- The part closes the underside of a waterproof servo, 60,000 a year. It also carries the circuit board and lets the lead out.
- Datum: middle of its underside, z up, +x toward the lead.
- Mates at z = 6 with a case 39.8 x 19.8 mm outside, whose wall is 1.3 mm. The outer 0.45 mm of that wall is a skirt; inside it a 0.5 mm rebate takes an O-ring of 0.7 mm cord.
- Four 1.6 mm screws at (±17.25, ±7.25), with washer heads 4.2 mm across and 1.3 mm high. Each has a 1.6 x 0.5 mm O-ring under its head. No head may stand below the base.
- Motor at x = -9.7: can 16 mm across down to z = 6.7, end cap 14.4 mm across down to z = 4.3, terminals down to z = 2.3 at y = ±5.5.
- Board: underside at z = 8.8, to be pressed upward through two foam pads, 4 mm across and 2 mm thick.
- Flat lead, three 1.3 mm cores side by side, leaves at z = 4.8 through a rubber grommet.
- Has to survive immersion in 1 m of water.

The cover has to be light, rustproof and cheap in quantity, so it is moulded in PA6-GF30, in a plain two-plate mould that parts at the seam.

A lip 0.8 mm thick stands 1.4 mm in from the outside. With the case's skirt it forms a gland 0.95 wide and 0.5 high, which squeezes the cord by 29%. The lip is 1.2 mm high, and lower beside the screws and under the motor.

Each corner is relieved 1.6 mm, so the 1.3 mm screw heads stay inside the base. A 0.38 mm recess under each head squeezes its ring by 24%. The floor is 1.2 mm, 1.1 mm clear of the motor's terminals, and steps up over the reliefs.

Two hollow posts end at z = 7.4. That leaves the 2 mm pads 1.4 mm, so they press the board up.

For the lead I leave a 5.2 mm notch, open at the seam, so the grommet drops in with the lead already threaded.

The part in build123d (millimetres):

```python
"""Bottom cover."""

import math
from build123d import *

CASE_L, CASE_W, CASE_R = 40.2, 20.2, 1.2  # at the upper seam; the draft makes it 40 x 20 at half height
DRAFT = 0.5
LOWER_SEAM = 6
UPPER_SEAM = 26.4
RELIEF, RELIEF_H, RELIEF_R = 5, 1.6, 2  # corners that take the screw heads
BEVEL_W = 0.6
BEVEL_H = 1.5
WALL, FLOOR, RIB, PLAY = 1.3, 1.2, 1, 0.1  # PLAY: a side, where a moulding takes another part
SCREW_X = 17.25
SCREW_Y = 7.25
SCREW_HOLE = 1.7
SCREW_POST = 3.8
CASE_CORD = 0.7
RING_GAP = 0.5
LIP_INSET, LIP_T, LIP_H, LIP_LEAD, LIP_NOTCH = WALL + PLAY, 0.8, 1.2, 0.15, 6.5
SCREW_RING_D = 2.8
SCREW_RING_H = 0.38
SHIFT = 0.4
MOTOR_PINION, FIRST_WHEEL = (0.3, 9, 0.35), (0.3, 49, -0.5)
THIRD_PINION, OUTPUT_WHEEL = (0.5, 11, 0.3), (0.5, 33, -SHIFT)


def centres(pinion, wheel):
    return pinion[0] * (pinion[1] + wheel[1]) / 2


OUTPUT_X = 10
CENTRE_X = OUTPUT_X - centres(THIRD_PINION, OUTPUT_WHEEL)
MOTOR_X = CENTRE_X - centres(MOTOR_PINION, FIRST_WHEEL)
EDGE = 0.1
BOARD_Z = 8.8
POST_X = 7.5
POST_Y = 5
POST_D = 4
POST_BORE = 2
CUSHION_GAP = 1.4
GROMMET_R = 0.4
NOTCH_W = 5.2
NOTCH_Z = 3.4
SLOPE = math.tan(math.radians(DRAFT))
BOTTOM = (Align.CENTER, Align.CENTER, Align.MIN)
CORNERS = [(sx * SCREW_X, sy * SCREW_Y) for sx in (-1, 1) for sy in (-1, 1)]
POSTS = [(POST_X, side * POST_Y) for side in (-1, 1)]


def level(z):
    return Plane.XY.offset(z)


def rim(z, inset=0):
    """Length, width and corner radius of the case at height z, or of a line inset from it, which rounds the screws."""
    inset_all = inset + SLOPE * abs(z - UPPER_SEAM)
    width = CASE_W - 2 * inset_all
    return CASE_L - 2 * inset_all, width, width / 2 - SCREW_Y if inset else CASE_R


def drafted(radius, height):
    """A cored hole that narrows from its mouth at z = 0 to that radius."""
    return Solid.make_cone(radius + SLOPE * height, radius, height)


lip_top, post_top = LOWER_SEAM + LIP_H, BOARD_Z - CUSHION_GAP
length, width, _ = rim(BEVEL_H)
with BuildPart() as cover:
    for z, inset in ((0, BEVEL_W), (BEVEL_H, 0), (LOWER_SEAM, 0)):
        with BuildSketch(level(z)):
            RectangleRounded(rim(z)[0] - 2 * inset, rim(z)[1] - 2 * inset, CASE_R)
    loft(ruled=True)
    with BuildSketch():
        with GridLocations(length, width, 2, 2):
            RectangleRounded(2 * RELIEF, 2 * RELIEF, RELIEF_R)
    extrude(amount=RELIEF_H, taper=3, mode=Mode.SUBTRACT)
    # lip, and the tray in two depths: its floor steps up over the corner reliefs
    with BuildSketch(level(LOWER_SEAM)):
        RectangleRounded(*rim(LOWER_SEAM, LIP_INSET))
    extrude(amount=LIP_H)
    chamfer(cover.edges().group_by(Axis.Z)[-1], LIP_LEAD)
    with BuildSketch(level(lip_top)):
        RectangleRounded(*rim(LOWER_SEAM, LIP_INSET + LIP_T))
        with GridLocations(2 * SCREW_X + RIB, 2 * SCREW_Y + RIB, 2, 2):
            RectangleRounded(SCREW_POST + RIB, SCREW_POST + RIB, SCREW_POST / 2, mode=Mode.SUBTRACT)
    extrude(amount=RELIEF_H + RIB - lip_top, taper=DRAFT, mode=Mode.SUBTRACT)
    with BuildSketch(level(RELIEF_H + RIB)):
        RectangleRounded(*rim(LOWER_SEAM, LIP_INSET + LIP_T + EDGE))
        with GridLocations(length, width, 2, 2):
            RectangleRounded(2 * (RELIEF + RIB), 2 * (RELIEF + RIB), RELIEF_R + RIB, mode=Mode.SUBTRACT)
    extrude(amount=FLOOR - RELIEF_H - RIB, mode=Mode.SUBTRACT)
    # the lip is lower where the screws thin it, and under the motor's can
    with BuildSketch(level(lip_top)):
        with Locations(*CORNERS):
            Rectangle(SCREW_POST + 2 * PLAY, SCREW_POST + 2 * PLAY)
    extrude(amount=CASE_CORD - LIP_H, mode=Mode.SUBTRACT)
    with BuildSketch(level(lip_top)):
        with Locations((MOTOR_X, 0)):
            Rectangle(LIP_NOTCH, CASE_W)
            Rectangle(CASE_W, LIP_NOTCH)
    extrude(amount=RING_GAP - LIP_H, mode=Mode.SUBTRACT)
    # hollow posts that carry the board's cushions
    with Locations(*[(x, y, FLOOR) for x, y in POSTS]):
        height = post_top - FLOOR
        Cone(POST_D / 2 + SLOPE * height, POST_D / 2, height, align=BOTTOM)
        Cone(POST_BORE / 2, POST_BORE / 2 + SLOPE * height, height, align=BOTTOM, mode=Mode.SUBTRACT)
    # screw holes, each with a recess for its ring, and the grommet's notch
    with Locations(*[(x, y, RELIEF_H) for x, y in CORNERS]):
        add(drafted(SCREW_HOLE / 2, LOWER_SEAM + CASE_CORD - RELIEF_H), mode=Mode.SUBTRACT)
        Cylinder(SCREW_RING_D / 2, SCREW_RING_H, align=BOTTOM, mode=Mode.SUBTRACT)
    with BuildSketch(Plane.YZ.offset(CASE_L / 2)):
        with Locations((0, NOTCH_Z)):
            RectangleRounded(NOTCH_W, LOWER_SEAM, GROMMET_R, align=(Align.CENTER, Align.MIN))
    extrude(amount=-SCREW_POST, mode=Mode.SUBTRACT)

result = cover.part
```
